A 3.5-inch propeller for a freestyle drone, turning anticlockwise seen from above. It should pull about 6 N at 36,000 rpm on a motor that gives at most 0.054 N m.

Take the motor's flat seat, 12 mm across, as z = 0. The shaft above it is a plain 5 mm up to z = 4.8, then M5 up to 12.4. A flanged lock nut, 11 mm across the flange and 6.5 mm high, clamps the hub and must engage the thread over nearly its full height. The hub's bore follows the trade's standard, 5 +0.1/0 mm, and must centre the propeller without tools.

The next propeller's axis is 92 mm away, so stay within 90 mm across. Blades hit grass and branches, and pilots change them often. 800 a year, spares not counted.

Blades that meet branches should bend before they shatter, so I mould them in polycarbonate. There are three, 89 mm across the tips, which leaves 3 mm to the next propeller. The pitch is about 65 to 71 mm between radii of 31 and 42 mm, and falls off at the tip. Thrust and torque need a stand test.

Our mould fills walls of about 1 mm, so the blade thins from 2 mm at the root to 1 mm at the tip, and to 0.9 mm toward its rear. That 0.9 mm is measured upright; square to the sloping blade it is only about 0.8 mm, so the first shots must show that the rear fills. Only a short wedge at the rear runs out to a 0.3 mm edge. At 168 m/s tip speed an even section would see 1,200 × 168² / 2 = 17 MPa of pull.

The hub is 6 mm high, so the nut starts above the plain shaft and fills the thread. Its 5.05 mm bore has no draft for the lowest 3 mm, where it centres. Three pockets from below keep the hub's walls near 1.3 mm, and the outside drafts both ways from mid-height.

The part in build123d (millimetres):

```python
"""Propeller CCW."""

import functools
import math
from build123d import *

HUB_D, HUB_H, HUB_WALL, HUB_DRAFT, POCKET_ARC = 13.4, 6, 1.3, 1, 96
HUB_BORE, HUB_SEAT = 5.05, 3  # the standard 5 mm bore, +0.1/0, at mid tolerance: it slips over the M5 thread and, without draft for so far, centres the propeller on the shaft's plain part
BLADES, BLADE_CAMBER = 3, 0.04
BLADE_LEAST, BLADE_TAIL, BLADE_EDGE = 0.9, 0.8, 0.3
AEROFOIL = [(0.03, 0.47), (0.12, 0.83), (0.3, 1), (0.55, 0.82), (0.8, 0.44), (1, 0)]  # share of the chord ahead of the rear wedge, share of the thickness (behind 0.3, only of what exceeds BLADE_LEAST); the nose is NACA four-digit
BLADE = [  # radius; leading edge y, z; trailing edge y, z; thickness
    (4.5, 3.1, 4.2, -3.5, 1.7, 2), (8, 3.9, 4.6, -5, 1.2, 1.7), (12, 4.4, 5.1, -6.1, 0.7, 1.4), (16, 4.7, 5.4, -6.5, 0.6, 1.25),
    (21, 4.8, 5.4, -5.9, 1.1, 1.15), (26, 4.7, 5.2, -5, 1.6, 1.1), (31, 4.3, 4.8, -4.2, 1.9, 1.05), (35, 3.8, 4.4, -3.5, 2.1, 1),
    (39, 2.9, 3.8, -3, 2.1, 1), (42, 1.7, 3.2, -2.8, 2.1, 1), (44.4, -0.2, 2.5, -2.8, 2, 1)]


def polar(r, angle):
    return r * math.cos(math.radians(angle)), r * math.sin(math.radians(angle))


def rounded(corners):
    """A polygon through (x, y, corner radius)."""
    with BuildSketch(mode=Mode.PRIVATE) as sketch:
        with BuildLine():
            Polyline(*[c[:2] for c in corners], close=True)
        make_face()
        for x, y, r in corners:
            if r:
                fillet(sketch.vertices().sort_by_distance((x, y, 0))[0], r)
    face = sketch.sketch.face()
    return face if face.normal_at().Z > 0 else -face


def turned(profile):
    """A half section through (radius, z), to be revolved about z."""
    return Plane.XZ * rounded([(r, z, 0) for r, z in profile])


def sector(inner, outer, arc):
    with BuildSketch(mode=Mode.PRIVATE) as sketch:
        Circle(outer)
        Circle(inner, mode=Mode.SUBTRACT)
        Polygon((0, 0), polar(2 * outer, -arc / 2), polar(2 * outer, arc / 2), align=None, mode=Mode.INTERSECT)
    return sketch.sketch.face()


def mean_line(row, share):
    """The point of a blade section's mean line at this share of its chord."""
    r, ly, lz, ty, tz, _ = row
    return Vector(r, ly + (ty - ly) * share, lz + (tz - lz) * share + 4 * BLADE_CAMBER * (ly - ty) * share * (1 - share))


def blade_section(row):
    """A round nose; the rear runs out in a short wedge to a thin trailing edge."""
    thick, body = row[5], 1 - BLADE_TAIL / (row[1] - row[3])
    heights = [(x, thick * share if x <= 0.3 else BLADE_LEAST + (thick - BLADE_LEAST) * share) for x, share in AEROFOIL]
    back, face = ([mean_line(row, x * body) + Vector(0, 0, side * h / 2) for x, h in heights] for side in (1, -1))
    steps, edge = [math.sqrt(x) for x, _ in AEROFOIL], Vector(0, 0, BLADE_EDGE / 2)
    skin = Edge.make_spline([*reversed(back), mean_line(row, 0), *face], parameters=[*(-s for s in reversed(steps)), 0, *steps])
    return Face(Wire([skin, *Wire.make_polygon([face[-1], mean_line(row, 1) - edge, mean_line(row, 1) + edge, back[-1]], close=False).edges()]))


@functools.cache
def make_propeller_ccw():
    lean, bore = HUB_H / 2 * math.tan(math.radians(HUB_DRAFT)), HUB_BORE / 2
    hub = turned([(bore, 0.3), (bore + 0.3, 0), (HUB_D / 2 - lean, 0), (HUB_D / 2, HUB_H / 2), (HUB_D / 2 - lean, HUB_H), (bore + lean, HUB_H), (bore, HUB_SEAT)])
    pocket = sector(bore + HUB_WALL, HUB_D / 2 - HUB_WALL, POCKET_ARC)
    with BuildPart() as blade:
        loft([blade_section(row) for row in BLADE])
    with BuildPart() as propeller:
        revolve(hub, Axis.Z)
        with PolarLocations(0, BLADES):
            add(blade.part)
        with BuildSketch():  # the hub is cored from below
            with PolarLocations(0, BLADES, 180 / BLADES):
                add(pocket)
        extrude(amount=HUB_H - HUB_WALL, taper=HUB_DRAFT, mode=Mode.SUBTRACT)
    return propeller.part


result = make_propeller_ccw()
```
